- Presses on the rim of a turning steel flange to stop a manipulator's wrist from drifting. It is a wearing part.
- Datum: the wrist's axis. The rim is 145 mm in diameter and 12 mm high, with 1 mm chamfers.
- A small air cylinder pushes radially with 1,170 N. With the brake off, its rod end is 97 mm from the axis and the rim needs 1.5 mm of air. The rod has an M10 thread.
- A fixed plate, from 75 to 85 mm out, has a window 30.4 mm wide and 15.4 mm high that takes the sideways drag.
- For changing, the shoe must pass a 36 mm round hole.
- Wanted: at least 25 N·m, dry.
- 60 a year.

The torque asks for a friction material: 25 N·m at 72.5 mm needs a coefficient of 0.29 at this push. Phenolic friction block gives about 0.35, so 30 N·m, and spares the steel rim.

The whole shoe is made of it, 30 × 15 mm in section. That slides in the window with 0.4 mm of play, and its diagonal of 33.5 mm passes the 36 mm hole. It is 23 mm long at the middle, which fills the space between rod and rim less the 1.5 mm gap.

The face is hollowed to the rim's 72.5 mm radius so that it bears over its full width. On the 10 mm flat of the rim the pressure is about 3.9 MPa.

It is milled from a block and tapped M10, 13 mm deep, in the back for a stud to the piston rod.

The part in build123d (millimetres):

```python
"""Brake shoe. The origin lies on the axis of its hollow face, level with its underside; with the brake on, that is the wrist's axis. x points outward."""

from build123d import *

PITCH = {4: 0.7, 5: 0.8, 6: 1.0, 8: 1.25, 10: 1.5, 12: 1.75, 16: 2.0, 20: 2.5}  # ISO 261 coarse
TAP_DRILL = {4: 3.3, 5: 4.2, 6: 5.0, 8: 6.8, 10: 8.5, 12: 10.2, 16: 14.0, 20: 17.5}
SHOE_THREAD = 13
RIM_BRAKE = dict(bore=50, side=64, high=40, holes=50, screw=6, rod=20, out=11, thread=10, tubes=2)
WRIST_FLANGE_D = 145
SHOE = (23, 30, 15)
HANGING = (Align.CENTER, Align.CENTER, Align.MAX)


def aim(point, direction):
    """A place at point whose z axis has that direction."""
    return Plane(origin=point, z_dir=direction).location


def holes(diameter, points):
    """Round holes in the sketch that is open."""
    with Locations(*points):
        Circle(diameter / 2, mode=Mode.SUBTRACT)


def blind_threads(size, depth, places):
    """Tapped holes in the part that is open, drilled three pitches deeper; each place looks out of its hole."""
    with Locations(*places):
        Cylinder(size / 2, depth, align=HANGING, mode=Mode.SUBTRACT)
        Cylinder(TAP_DRILL[size] / 2, depth + 3 * PITCH[size], align=HANGING, mode=Mode.SUBTRACT)


back = WRIST_FLANGE_D / 2 + SHOE[0]
with BuildPart() as part:
    with BuildSketch():
        Rectangle(back, SHOE[1], align=(Align.MIN, Align.CENTER))
        holes(WRIST_FLANGE_D, [(0, 0)])
    extrude(amount=SHOE[2])
    blind_threads(RIM_BRAKE["thread"], SHOE_THREAD, [aim((back, 0, SHOE[2] / 2), (1, 0, 0))])

result = part.part
```
